Before an operator loads a welding machine, its turning faceplate is locked at one angle. An air cylinder pushes this piece into the plate's rim.

Along the piece's axis, outward from the rim of the 300 mm plate:
- Plate: a radial hole of 13 mm, 25 mm deep, opening to 17 mm at its mouth.
- Guide: a bore of 20.03 mm from 25 to 125 mm.
- Cylinder rod, withdrawn: thread M10 × 1.25 from 154 to 176 mm, with a 5 mm lock nut on it. Stroke 25 mm.
- Withdrawn, the piece must clear the rim by at least 2 mm; engaged, it must enter by at least 20 mm.
- Angular play: at most 0.5° either way.
- Load: the drive may push with 120 N m against the lock.
- Some spatter; 12 a year.

Withdrawn, the nose stops 3 mm from the rim; the 25 mm stroke then takes it 22 mm into the plate. The nose is 12 mm in a 13 mm hole, which is 0.2° of play near the rim and still enters easily.

Behind it a 20 mm shank fills the guide. The step lies 30 mm from the rim when withdrawn, 5 mm inside the guide, so 95 mm stay supported at worst. Engaged, the step stops 5 mm short of the rim.

The worst load is a push at the very tip: 120 / 0.128 = 940 N on 27 mm of nose, which is 149 MPa at its root. That calls for C45, turned from bar.

The piece is 166 mm long and ends 169 mm from the rim. This leaves room for the lock nut and 15 mm of rod thread inside a blind M10 × 1.25 hole, so the length can be set and locked. A shank that is round throughout would leave nothing to hold it by while the nut is tightened, so its last 12 mm have two flats, 17 mm across, for a spanner; engaged, they stay 7 mm clear of the guide.

CAD program (build123d, mm):

```python
"""Lock pin. z runs outward from the tip of its nose, which lies 3 mm from the plate's rim when withdrawn.

LOCK_FACE_X and the levels in LOCK_PIN are taken from the plate's axis, 150 mm inside the rim.
"""

import math
from collections import defaultdict, namedtuple
from build123d import *

DOWN = (0, 0, -1)
Round = namedtuple("Round", "start outside inside", defaults=[()])  # steps of (diameter, level at which it ends)
AirCylinder = namedtuple("AirCylinder", "bore stroke square length cap bolts spigot spigot_len stand_out rod thread pitch thread_len")
PITCH = {4: 0.7, 5: 0.8, 6: 1, 8: 1.25, 10: 1.5, 12: 1.75, 16: 2}
CHAMFER = 0.5
FACEPLATE_D = 300
LOCK_CYLINDER = AirCylinder(32, 25, 47, 94, 28, 32.5, 30, 18, 26, 12, 10, 1.25, 22)  # ISO 15552
LOCK_FACE_X = 352
LOCK_PIN = Round(FACEPLATE_D / 2 + 3, [(12, 180), (20, LOCK_FACE_X - LOCK_CYLINDER.stand_out - 7)])
FLATS, FLATS_L = 17, 12  # for a spanner, while the lock nut is tightened; they never enter the guide
Drilled = namedtuple("Drilled", "at along d depth through tap tap_depth pitch ream countersink")
DRILLED = defaultdict(list)  # each piece's drilled holes, in its own coordinates
DRILL_POINT = 0.3  # height of a 118 degree point, in diameters


def hole(at, along, d, depth, through=True, tap=False, ream=False, pitch=None, countersink=0):
    """A drilled, reamed or tapped hole of finished size d. A blind thread is drilled two pitches deeper; a reamed hole has a lead-in."""
    at, along = (tuple(round(v, 4) + 0 for v in p) for p in (at, along))
    pitch = (pitch or PITCH[d]) if tap else 0
    depth, countersink = round(depth, 2), round(d + 2 * CHAMFER, 2) if ream else countersink
    return Drilled(at, along, d - pitch, depth + (0 if through else 2 * pitch), through, d if tap else 0, depth if tap else 0, pitch, ream, countersink)


def drill(name, *holes):
    """Cuts holes in the piece that is being built."""
    tools = []
    for h in holes:
        mouth, lead = (h.tap or h.d) / 2, 1
        if h.countersink:
            outline = [(0, -lead), (h.countersink / 2 + lead, -lead), (mouth, h.countersink / 2 - mouth)]
        else:
            outline = [(0, -lead), (mouth, -lead)]
        if h.through:
            outline += [(mouth, h.depth + lead), (0, h.depth + lead)]
        else:
            outline += [(mouth, h.tap_depth), (h.d / 2, h.tap_depth)] if h.tap else []
            outline += [(h.d / 2, h.depth), (0, h.depth + DRILL_POINT * h.d)]
        section = Face(Wire.make_polygon([(r, 0, z) for r, z in outline]))
        tools.append(Plane(h.at, z_dir=h.along).location * Solid.revolve(section, 360, Axis.Z))
        if h not in DRILLED[name]:
            DRILLED[name].append(h)
    add(tools, mode=Mode.SUBTRACT)


def half_section(*points):
    """The outline (radius, z) of a round piece, to be revolved about z."""
    with BuildSketch(Plane.XZ) as sketch:
        Polygon(*points, align=None)
    return sketch.sketch


def is_relief(steps, k):
    return 0 < k < len(steps) - 1 and steps[k][0] < min(steps[k - 1][0], steps[k + 1][0]) and steps[k][1] - steps[k - 1][1] <= 4


def is_groove(steps, k):
    return is_relief([(-d, end) for d, end in steps], k)


def contour(start, steps, inside=False):
    """Points (radius, z) along turned steps, with a chamfer on each standing edge; those at a thread's relief and a circlip's groove stay square."""
    sign, points = -1 if inside else 1, []
    for k, (d, end) in enumerate(steps):
        levels = (steps[k - 1][1] - start if k else 0, end - start)
        for z, way in zip(levels, (1, -1)):
            other = k - way
            drop = sign * (d - steps[other][0]) / 2 if 0 <= other < len(steps) else math.inf
            square = d == 0 or drop <= CHAMFER or (is_groove(steps, other) if inside else is_relief(steps, other) and d < steps[other - way][0])
            points += [(d / 2, z)] if square else [(d / 2 - sign * CHAMFER, z), (d / 2, z + way * CHAMFER)][::way]
    return points


def turned_section(shape):
    bore = shape.inside or [(0, shape.outside[-1][1])]
    return half_section(*contour(shape.start, shape.outside), *contour(shape.start, bore, inside=True)[::-1])


c, length = LOCK_CYLINDER, LOCK_PIN.outside[-1][1] - LOCK_PIN.start
with BuildPart() as part:
    revolve(turned_section(LOCK_PIN), Axis.Z)
    with Locations((-FLATS, 0, length), (FLATS, 0, length)):
        Box(FLATS, 2 * FLATS, 2 * FLATS_L, mode=Mode.SUBTRACT)
    drill("Lock pin", hole((0, 0, length), DOWN, c.thread, c.thread_len + 3, through=False, tap=True, pitch=c.pitch))

result = part.part
```
